The felted front edge of a dog kennel's roof needs a weatherproof cover, which is also where the owner's fingers lift the roof with up to 130 N. Measured over the felt, the edge is 1568 mm long and 44 mm deep. The felt is turned down over the upper 32 mm only; below it, bare wood lies 2 mm behind the felt's face. Take the felt's front face and top as datum. Screws of 4.8 mm with 14 mm sealing washers go down at mid-length and 767 mm either side of it, 17 mm behind the front face. One more goes in sideways at each end, 21 mm behind the front face and 24 mm down. Similar covers, 0.6 mm thick, already lie on the roof's end faces; their top legs stop 35 mm short of the front and their faces 2 mm short. Along those 35 mm the faces begin 1.5 mm below the felt's top. Rain and frost are constant. 200 a year.

Rain, fingers and two corners shape this cover. It is 0.6 mm galvanised steel, cut flat and folded, which needs no special tooling.

The top leg is 35 mm wide, so it fills the space left by the end covers and lies flat on the felt. The face is 45 mm high and reaches just below the roof's edge, where water can drip off. Its lower edge is hemmed 6 mm inward, because that is where the owner's fingers go and a raw sheet edge would cut them.

At each end a tab folds round the corner and over the end cover, so the joint is lapped and one sideways screw holds both. The tab starts 1.5 mm below the top leg and stops 1 mm above the hem's bend, which keeps the folds apart.

The corners need two more things. Under each end of the top leg a slit 1.5 mm high and 35 mm long would let rain in behind the end cover, so it is filled with a bead of exterior sealant that suits roofing felt when the cover is fitted. And the hem's cut ends and the tab's lower edge, 2 mm above the hem's underside, lie where a hand may lift the roof by its corner, and would cut it if left raw. So they are deburred before folding, and the tab's free corners are rounded to 3 mm. The end covers' hems end at the same corners, so their designer is asked to have those ends deburred too.

The holes are 5.5 mm, a loose fit for the 4.8 mm screws, and their washers cover them. The tabs are folded before the top leg.

The model, in FreeCAD:

```python
"""Front edging. A tab at each end folds round the corner, over the end edging."""

import math

import FreeCAD as App
import Part
from FreeCAD import Vector

GAP = 1
ROOF_L = 1570
ROOF_W = 900
FELT_T = 2
EDGE_TOP, EDGE_FACE, EDGE_T = 35, 45, 0.6
EDGE_HEM, EDGE_RELIEF = 6, 1.5
TOP_SCREW_IN = 15
TAB_SCREW_IN = 19
TAB_SCREW_DOWN = 24
TAB_R = 3
PAN_CLEAR = 5.5


def row(count, pitch, middle=0):
    return [middle + (k - (count - 1) / 2) * pitch for k in range(count)]


def outline(start, steps):
    """A face bounded by lines [end] and arcs [middle, end], closed by a line."""
    edges = []
    here = start
    for step in steps:
        if len(step) == 2:
            edges.append(Part.Arc(here, step[0], step[1]).toShape())
        else:
            edges.append(Part.LineSegment(here, step[0]).toShape())
        here = step[-1]
    edges.append(Part.LineSegment(here, start).toShape())
    return Part.Face(Part.Wire(edges))


DECK_L, DECK_W = ROOF_L - 2 * (FELT_T + GAP), ROOF_W - 2 * (FELT_T + GAP)
FELT_X, FELT_Y = DECK_L / 2 + FELT_T, DECK_W / 2 + FELT_T  # outer faces
HEM_Z = 3 * EDGE_T - EDGE_FACE
TAB_TOP, TAB_FOOT = -EDGE_RELIEF, HEM_Z + GAP
EDGE_X = DECK_L / 2 - TOP_SCREW_IN
FRONT_SCREWS = [(x, TOP_SCREW_IN - DECK_W / 2) for x in row(3, EDGE_X)]

# Middles of the outer and inner bend arcs, from the corner of the felt.
BEND_OUT = EDGE_T * (1 - math.sqrt(2))
BEND_IN = EDGE_T * (1 - math.sqrt(0.5))

# The steel angle about its inside corner, its lower edge hemmed inward.
edging = outline(
    Vector(-FELT_X, EDGE_TOP - EDGE_T, EDGE_T),
    [
        [Vector(-FELT_X, EDGE_T, EDGE_T)],
        [Vector(-FELT_X, BEND_OUT, -BEND_OUT), Vector(-FELT_X, -EDGE_T, -EDGE_T)],
        [Vector(-FELT_X, -EDGE_T, HEM_Z)],
        [Vector(-FELT_X, EDGE_T, HEM_Z - 2 * EDGE_T), Vector(-FELT_X, 3 * EDGE_T, HEM_Z)],
        [Vector(-FELT_X, 3 * EDGE_T, HEM_Z + EDGE_HEM)],
        [Vector(-FELT_X, 2 * EDGE_T, HEM_Z + EDGE_HEM)],
        [Vector(-FELT_X, 2 * EDGE_T, HEM_Z)],
        [Vector(-FELT_X, EDGE_T, HEM_Z - EDGE_T), Vector(-FELT_X, 0, HEM_Z)],
        [Vector(-FELT_X, 0, -EDGE_T)],
        [Vector(-FELT_X, BEND_IN, -BEND_IN), Vector(-FELT_X, EDGE_T, 0)],
        [Vector(-FELT_X, EDGE_TOP - EDGE_T, 0)],
    ],
).extrude(Vector(2 * FELT_X, 0, 0))

# The tab starts a little inside the face, so that the two join well.
# Its free corners are rounded, and its edges and the hem's ends deburred before folding, to spare the hand.
tab = outline(
    Vector(FELT_X - EDGE_T, -EDGE_T, TAB_FOOT),
    [
        [Vector(FELT_X, -EDGE_T, TAB_FOOT)],
        [
            Vector(FELT_X + EDGE_T - BEND_OUT, BEND_OUT, TAB_FOOT),
            Vector(FELT_X + 2 * EDGE_T, EDGE_T, TAB_FOOT),
        ],
        [Vector(FELT_X + 2 * EDGE_T, EDGE_TOP - EDGE_T, TAB_FOOT)],
        [Vector(FELT_X + EDGE_T, EDGE_TOP - EDGE_T, TAB_FOOT)],
        [Vector(FELT_X + EDGE_T, EDGE_T, TAB_FOOT)],
        [
            Vector(FELT_X + EDGE_T - BEND_IN, BEND_IN, TAB_FOOT),
            Vector(FELT_X, 0, TAB_FOOT),
        ],
        [Vector(FELT_X - EDGE_T, 0, TAB_FOOT)],
    ],
).extrude(Vector(0, 0, TAB_TOP - TAB_FOOT))
corners = [
    e
    for e in tab.Edges
    if e.CenterOfMass.y > EDGE_TOP - EDGE_T - 0.01 and e.Length < 2 * EDGE_T
]
tab = tab.makeFillet(TAB_R, corners)

# One long cutter makes the screw holes in both tabs.
tab_holes = Part.makeCylinder(
    PAN_CLEAR / 2,
    2 * (FELT_X + 3 * EDGE_T),
    Vector(-FELT_X - 3 * EDGE_T, FELT_T + TAB_SCREW_IN, -TAB_SCREW_DOWN),
    Vector(1, 0, 0),
)
top_holes = [
    Part.makeCylinder(PAN_CLEAR / 2, 4 * EDGE_T, Vector(x, y + FELT_Y, -2 * EDGE_T))
    for x, y in FRONT_SCREWS
]

result = edging.multiFuse([tab, tab.mirror(Vector(0, 0, 0), Vector(1, 0, 0))])
result = result.cut([tab_holes] + top_holes).removeSplitter()
Part.show(result)
```
